This door closes the battery bay at the back of a service robot and holds the pack in. Position everything from the floor under the robot's turning centre, with y to the rear and z up.

The opening in the skirt is 170 × 122 mm, corner radius 10, centred on x = 0, z = 90. The skirt's outside is round about the vertical axis, 266 mm in radius at z = 70 and 269 at z = 110; the door should continue it. Two M4 nuts wait behind flat faces at y = 230, x = ±73, z = 90.

The pack is 116 mm wide, stands from z = 33 to 148 and must be held with its end at y = 240, against a foam pad at its far end. A grip pocket takes up x = ±33, z = 102 to 126 of that end. At the drives' peak thrust the 5 kg pack pushes back with about 32 N. It warms in use and needs air. Technicians open the door with one hex key. We build 2,000 robots a year.

Two things set the shape: the skin lies about 20 mm behind the pack, and the screw faces lie deeper still. I bridge both from one ABS moulding with a 3 mm wall that follows the skirt's curve, with a 0.5 mm gap round the edge.

Two upright ribs, 80 mm high and 1.4 mm thick, run from the skin to y = 240 and hold the pack. They stand at x = ±40, so they bear on solid face outside the grip pocket. They thicken toward the skin for draft.

At x = ±73 the skin sinks into two round wells, 15 mm across at the foot, that stand on the faces at y = 230. A 5 mm hole in each 2.5 mm floor takes the M4 screw, whose head then lies deep below the surface.

Four slots of 56 × 4 mm let warm air out, two above the middle and two below. There is also a 5 mm hole in the centre.

The model, in build123d:

```python
"""Battery door."""

from build123d import *

SIDES = (1, -1)
WALL = 3
SEAM = 0.5
SKIRT = [(22, 260, 286), (45, 264, 288), (70, 266, 287.5), (90, 267, 285), (110, 269, 281), (135, 270, 280), (160, 270, 280)]
SKIRT_Z = SKIRT[0][0]
REAR_SHOULDER = [(270, 196), (246, 220)]  # radius and height of the skirt's shoulder, above the door
DOOR, DOOR_Z, DOOR_SCREW_X, DOOR_PEEP_D = (170, 122), 90, 73, 5
SHEET_T = 2
BEND_R = 2
BATTERY = (116, 290, 115)
BATTERY_Y = -50
CRADLE_END = 226


def across_y(y):
    """The plane at y with x to the right and z up; its normal points to the front."""
    return Plane.XZ.offset(-y)


def prism(shape, plane, depth, taper=0):
    with BuildPart() as body:
        extrude(plane * shape, depth, dir=plane.z_dir, taper=taper)
    return body.part


def rod(plane, d, length, end_d=None):
    """A cylinder or cone from a plane's origin along its normal."""
    return Solid.make_cone(d / 2, end_d / 2, length, plane) if end_d else Solid.make_cylinder(d / 2, length, plane)


def toward(at, way):
    return Plane(at, z_dir=way)


def slot(length, width):
    with BuildSketch() as sketch:
        SlotOverall(length, width)
    return sketch.sketch


def panel(width, height, radius, at=(0, 0)):
    with BuildSketch() as sketch:
        with Locations(at):
            RectangleRounded(width, height, radius)
    return sketch.sketch


def rear_skirt_body(inset=0):
    (r0, z0), (r1, z1) = REAR_SHOULDER
    flank = [(half - inset, z - inset * (z == SKIRT_Z)) for z, half, _ in SKIRT[:-1:2]] + [(r0 - inset, z0 - 0.4 * inset)]
    with BuildPart() as body:
        with BuildSketch(Plane.YZ.rotated((0, 0, 180))):
            with BuildLine():
                Spline(flank, tangents=[(0.12, 1), (0, 1)])
                Polyline(flank[-1], (r1 - 2.4 * inset, z1 + inset), (0, z1 + inset), (0, flank[0][1]), flank[0])
            make_face()
        revolve(axis=Axis.Z)
    return body.part


def well(plane, length, inset=0):
    """The outside of a sunk screw seat that stands on a plane; with inset, its hollow."""
    return rod(plane.offset(inset), 15 - 2 * inset, length, 15 - 2 * inset + length * 0.06)


def door_opening(gap=0):
    return prism(panel(DOOR[0] - 2 * gap, DOOR[1] - 2 * gap, 10 - gap, (0, DOOR_Z)), across_y(400), 300)


def door_seats():
    return [toward((side * DOOR_SCREW_X, CRADLE_END + BEND_R + SHEET_T, DOOR_Z), (0, 1, 0)) for side in SIDES]


FORE = (0, -1, 0)

with BuildPart() as door:
    add(door_opening(SEAM) & rear_skirt_body())
    add(rear_skirt_body(WALL), mode=Mode.SUBTRACT)
    ribs = [prism(slot(80, 1.4), Plane((side * 40, BATTERY_Y + BATTERY[1], DOOR_Z), (0, 0, 1), (0, 1, 0)), 40, taper=-0.6) for side in SIDES]
    add([shape & rear_skirt_body(WALL / 2) for shape in ribs + [well(seat, 45) for seat in door_seats()]])
    add([well(seat, 45, 2.5) for seat in door_seats()], mode=Mode.SUBTRACT)
    add([rod(seat, 5, 5) for seat in door_seats()], mode=Mode.SUBTRACT)
    add([prism(Pos(0, DOOR_Z + rise) * slot(56, 4), across_y(400), 200) for rise in (-30, -20, 20, 30)], mode=Mode.SUBTRACT)
    add(rod(toward((0, 400, DOOR_Z), FORE), DOOR_PEEP_D, 200), mode=Mode.SUBTRACT)

result = door.part
```
